By turning this ring with bare fingers, a crew draws a drone's arm on to its body and holds it there. The body's socket has an M36 × 1.5 thread that runs 12 mm back from its end face, the datum. From 12 to 15 mm back lies a groove of 33.8 mm floor diameter with a greased O-ring of 2 mm cord, meant to brake the ring against vibration. Against the end face sits the arm's flange, 34 across and 3 thick, followed by a 30.6 mm shank. The arm pulls outward with up to 430 N. The body's face stands 19 mm back and leans 5 degrees; 25 mm round the axis are free. It works outdoors. Each aircraft has six, so 300 are made a year.

Thread, shoulder and O-ring track must run true to each other, so the collar is turned, from 6061, which stands the weather bare.

It is 41 mm across and 21.4 mm long, which keeps it clear of the leaning body face. A 3 mm end wall with a 31 mm bore passes the shank and bears on the flange: 430 N on 153 mm² is 2.8 MPa. The thread is 10.5 mm long, seven turns.

Behind the thread the bore opens to 37.4 mm. The O-ring then has 1.8 mm for its 2 mm cord, a 10% squeeze that gives drag without stopping fingers. The mouth widens to lead it over the ring.

Eight flutes, 0.9 mm deep, give grip. Under them the loaded wall is thinnest, at 1.3 mm, yet 430 N pulls it with only about 2 MPa.

The model, in CadQuery:

```python
"""Arm collar. z runs outward along the arm's axis; the socket's end face, the datum, lies at z = 19."""

import cadquery as cq

COLLAR_OUT = [(20, 3.6), (20.5, 4.1), (20.5, 24), (19.5, 25)]
COLLAR_IN = [(15.5, 25), (15.5, 22), (18.3, 22), (18.3, 18), (18, 18), (18, 7.5), (18.7, 7.5), (18.7, 4.4), (19.1, 3.6)]
FLUTES, FLUTE_D, FLUTE_DEEP, FLUTE_L = 8, 10, 0.9, 10

FLUTE_R = COLLAR_OUT[1][0] + FLUTE_D / 2 - FLUTE_DEEP

flutes = (
    cq.Workplane("XY", origin=(0, 0, COLLAR_OUT[-1][1]))
    .polarArray(FLUTE_R, 0, 360, FLUTES)
    .circle(FLUTE_D / 2)
    .extrude(-FLUTE_L)
)

collar = (
    cq.Workplane("XZ")
    .polyline(COLLAR_OUT + COLLAR_IN)
    .close()
    .revolve(360, (0, 0, 0), (0, 1, 0))
    .cut(flutes)
)

result = collar
```
